The core of a micro servo, 23 x 12 mm in outline, between two covers. Datum: z from the lower joint, x from the middle; all axes at y 0.

- Upper joint at z 10.8. Round-ended cover recesses: 22 x 10.8 above, 21.8 x 10.6 below; the lower one is free for a lip only between x -8.6 and 0.
- Four M1.6 screws at x ±10.2, y ±4.7.
- Motor, 10 mm, at x 5.725: face z 6.8, 3 mm pilot, pinion to z 9.1.
- Sensor, 9 mm, at x -5.6: face z 6.8, 2 mm shaft upward.
- Each has a 1.2 mm stud on its face, 3.4 mm outward.
- Bearing, bore 4, at x -5.6, z 11.5 to 13.5; 100 N.
- 1.19 mm gear pins at x 0.85 and 6.1, within 0.02.
- First wheel, 8.43 mm, at x 0.85, from z 7.65; hollow 5.8 mm wide to z 9.15. Its pinion ends at z 9.05.
- Second gear starts at z 11.35.
- 1,500 a year; tooling money is short.

Bores within 0.02 mm and little money for tooling point to milling from 6061-T6, from both ends.

From below come the seats for motor and sensor, each with 0.05 mm for adhesive and a blind hole for its stud. The motor's 3 mm pilot bore and the first pin's seat are both open from below, so one set-up can finish them and hold the finest mesh's centres.

From above comes an 8.65 mm well for the first wheel. A 3 mm stump rises inside the wheel's hollow, which gives that pin about 2 mm of grip without adding height. The second pin stands over the motor's pinion, in 1.6 mm of metal. Both seats are 1.17 mm, a press for the pins.

The bearing sits on a hollow post of 3.995 mm, whose 2.2 mm bore passes the sensor's shaft. At 100 N its root sees about 18 MPa.

A spigot 0.5 mm high centres the upper cover with 0.04 mm of play; a short lip enters the lower one.

CAD program (CadQuery, mm):

```python
"""Middle case. The lower joint, z 0 in the brief, lies at Z = 8 here."""

import cadquery as cq

CASE_L = 23
CASE_T = 12
CASE_R = 0.7
LOWER_SEAM, UPPER_SEAM = 8, 18.8
SCREW_INSET = 1.3
CASE_SCREW_HOLE = 1.7
CORNERS = [(i * (CASE_L / 2 - SCREW_INSET), j * (CASE_T / 2 - SCREW_INSET)) for i, j in ((1, 1), (-1, 1), (-1, -1), (1, -1))]
ROOM_L, ROOM_W, LIP_PLAY = 21.8, 10.6, 0.06  # the room in the bottom cover
GEAR_ROOM_L, GEAR_ROOM_W, SPIGOT_PLAY = 22, 10.8, 0.04
DECK, LIP_Z, LIP_FROM, LIP_TO = 19.3, 7.4, -8.6, 0  # spigots of the middle case
SEAT_Z, PASSAGE_W = 14.8, 5  # motor and potentiometer stop here; a passage joins their seats
WELL_Z, WELL_D = 15.4, 8.65  # well of the first wheel
STUMP_D, STUMP_TOP = 3, 17  # it rises into the first wheel and holds the centre pin
HOOD_Z, HOOD_D = 17.3, 3  # room of the motor pinion, whose mouth centres the motor by its pilot
LEAD_IN, SMALL_LEAD_IN = 0.3, 0.15


class Gear:
    def __init__(self, module, teeth):
        self.module = module
        self.teeth = teeth


MOTOR_PINION = Gear(0.15, 10)
FIRST_WHEEL = Gear(0.15, 55)
SECOND_PINION = Gear(0.3, 9)
THIRD_WHEEL = Gear(0.3, 26)
THIRD_PINION = Gear(0.3, 9)
OUTPUT_WHEEL = Gear(0.3, 34)
PIN_SEAT = 1.17
HOOD_PIN_Z = 17.7


def centres(pinion, wheel):
    return pinion.module * (pinion.teeth + wheel.teeth) / 2


OUTPUT_X = -5.6
CENTRE_X = OUTPUT_X + centres(THIRD_PINION, OUTPUT_WHEEL)
HOOD_X = CENTRE_X + centres(SECOND_PINION, THIRD_WHEEL)
MOTOR_X = CENTRE_X + centres(MOTOR_PINION, FIRST_WHEEL)
BEARING_BORE = 4
LOWER_BEARING_Z = 19.5
JOURNAL_D = BEARING_BORE - 0.005  # the bearing's inner ring goes on here, with 0.005 of play at nominal size
SHOULDER_D = 4.5
POST_TOP, POST_BORE = 21.4, 2.2
MOTOR_D = 10
POT_D = 9
STUD_R = 3.4
STUD_HOLE = 1.25
STUD_HOLE_DEPTH = 0.9
STUDS = [(MOTOR_X + STUD_R, 0), (OUTPUT_X - STUD_R, 0)]
GLUE_GAP = 0.05


def level(z, x=0):
    return cq.Workplane("XY", origin=(x, 0, z))


def span(z, x0, x1, y0, y1):
    """A rectangle between these edges."""
    return level(z).center((x0 + x1) / 2, (y0 + y1) / 2).rect(abs(x1 - x0), abs(y1 - y0))


spigot = (
    level(UPPER_SEAM)
    .slot2D(GEAR_ROOM_L - SPIGOT_PLAY, GEAR_ROOM_W - SPIGOT_PLAY)
    .extrude(DECK - UPPER_SEAM)
    .faces(">Z").edges().chamfer(SMALL_LEAD_IN)
)
lip = (
    level(LIP_Z)
    .slot2D(ROOM_L - LIP_PLAY, ROOM_W - LIP_PLAY)
    .extrude(LOWER_SEAM - LIP_Z)
    .intersect(span(LIP_Z, LIP_FROM, LIP_TO, -CASE_T, CASE_T).extrude(LOWER_SEAM - LIP_Z))
)
shoulder = level(DECK, OUTPUT_X).circle(SHOULDER_D / 2).extrude(LOWER_BEARING_Z - DECK)
journal = (
    level(DECK, OUTPUT_X)
    .circle(JOURNAL_D / 2)
    .extrude(POST_TOP - DECK)
    .faces(">Z").edges().chamfer(LEAD_IN)
)

case = (
    level(LOWER_SEAM)
    .rect(CASE_L, CASE_T)
    .extrude(UPPER_SEAM - LOWER_SEAM)
    .edges("|Z").fillet(CASE_R)
    .union(spigot)
    .union(lip)
    .union(shoulder)
    .union(journal)
    .cut(span(LIP_Z, OUTPUT_X, MOTOR_X, -PASSAGE_W / 2, PASSAGE_W / 2).extrude(SEAT_Z - LIP_Z))
    .cut(level(WELL_Z, CENTRE_X).circle(WELL_D / 2).circle(STUMP_D / 2).extrude(STUMP_TOP - WELL_Z))
)

for x, d, low, high in (
    (OUTPUT_X, POT_D + GLUE_GAP, LIP_Z, SEAT_Z),
    (OUTPUT_X, POST_BORE, SEAT_Z, POST_TOP),
    (MOTOR_X, MOTOR_D + GLUE_GAP, LIP_Z, SEAT_Z),
    (MOTOR_X, HOOD_D, SEAT_Z, HOOD_Z),
    (CENTRE_X, WELL_D, STUMP_TOP, LOWER_BEARING_Z),
    (CENTRE_X, PIN_SEAT, SEAT_Z, STUMP_TOP),
    (HOOD_X, PIN_SEAT, HOOD_PIN_Z, DECK),
    *((x, STUD_HOLE, SEAT_Z, SEAT_Z + STUD_HOLE_DEPTH) for x, _ in STUDS),
):
    case = case.cut(level(low, x).circle(d / 2).extrude(high - low))

for x, d, z in ((OUTPUT_X, POT_D + GLUE_GAP, LIP_Z), (MOTOR_X, MOTOR_D + GLUE_GAP, LOWER_SEAM)):
    case = case.cut(cq.Solid.makeCone(d / 2 + LEAD_IN, d / 2, LEAD_IN, pnt=cq.Vector(x, 0, z)))

for x, z in ((CENTRE_X, STUMP_TOP), (HOOD_X, DECK)):
    case = case.cut(
        cq.Solid.makeCone(
            PIN_SEAT / 2, PIN_SEAT / 2 + SMALL_LEAD_IN, SMALL_LEAD_IN, pnt=cq.Vector(x, 0, z - SMALL_LEAD_IN)
        )
    )

case = case.cut(
    level(LOWER_SEAM).pushPoints(CORNERS).circle(CASE_SCREW_HOLE / 2).extrude(UPPER_SEAM - LOWER_SEAM)
)

result = case
```
